Camera gimbals come off our drone by hand, and this is the half of the coupling that stays on the aircraft. Heights count up from the joint face.

A 2.5 mm mounting plate lies 15.5 above, with four M2.5 clearance holes in a square, 15 mm from the axis. From below comes the gimbal's cap: a flange 58 across, a spigot 41.92 across and 2 high, and a 3 mm dowel, 24.5 off the axis and 4 high. A hand ring with an M60 x 1.5 internal thread draws it up; the ring's top ends at height 7. Two M5 plungers hang from the plate, 31.75 from the axis, down to 7.3.

A round contact block, 18 across and 8 high, is bonded in the middle with its lower face at height 2. The gimbal pulls down with 150 N in a hard landing. It must return to the same position each time. 1,000 a year, outdoors.

Repeatable position comes from concentric features, so this is a turned part in 6061-T6. Thread, register and bore are cut in one chucking.

The register is 42 mm across and 4 deep, and centres the gimbal's spigot with 0.08 mm of play. A 3.1 mm hole takes the dowel, which sets the angle and keeps the contacts in line. The M60 x 1.5 thread covers the full 7 mm below the ring's top. For 150 N that is ample; its diameter follows the ring.

Above the thread the body narrows to a neck 39 mm across. The plungers reach in to 29.25 mm from the axis, so a full-width body would foul them. The neck still has room for four M2.5 threads round the contact block's bore of 18.06 mm.

The part in FreeCAD (millimetres):

```python
"""Release base. z points up, and the joint face lies at z = -148."""

from math import cos, radians, sin

import FreeCAD as App
import Part
from FreeCAD import Vector

GLUE = 0.06
SHEET_T = 2.5
HANGER_LOW = -150
DAMPER_H = 15
PLATE_Z = HANGER_LOW + SHEET_T + DAMPER_H
RELEASE_SCREW_R, RELEASE_THREAD, RELEASE_FACE, RELEASE_PILOT, RELEASE_PIN, CONTACT_D = 15, 60, -148, 42, (24.5, 0), 18
RING_TOP = -141


def polar(r, turns):
    return [(r * cos(radians(a)), r * sin(radians(a))) for a in turns]


def square_circle(r):
    return polar(r, (45, 135, 225, 315))


def holes(centres, d, start, end):
    return [Part.makeCylinder(d / 2, abs(end - start), Vector(x, y, min(start, end))) for x, y in centres]


def spin(profile):
    """Revolves an outline of (radius, height) about the z axis."""
    points = [Vector(r, 0, z) for r, z in profile]
    face = Part.Face(Part.makePolygon(points + points[:1]))
    return face.revolve(Vector(0, 0, 0), Vector(0, 0, 1), 360)


RELEASE_SCREWS = square_circle(RELEASE_SCREW_R)
RELEASE_BASE = [(CONTACT_D / 2 + GLUE / 2, PLATE_Z), (19.5, PLATE_Z), (19.5, RING_TOP), (RELEASE_THREAD / 2, RING_TOP), (RELEASE_THREAD / 2, RELEASE_FACE), (RELEASE_PILOT / 2 + 0.5, RELEASE_FACE),
                (RELEASE_PILOT / 2, RELEASE_FACE + 0.5), (RELEASE_PILOT / 2, RELEASE_FACE + 4), (CONTACT_D / 2 + GLUE / 2, RELEASE_FACE + 4)]

base = spin(RELEASE_BASE)
base = base.cut(holes(RELEASE_SCREWS, 2.5, PLATE_Z, RELEASE_FACE + 4))
base = base.cut(holes([RELEASE_PIN], 3.1, RELEASE_FACE, RING_TOP))

result = base
Part.show(result)
```
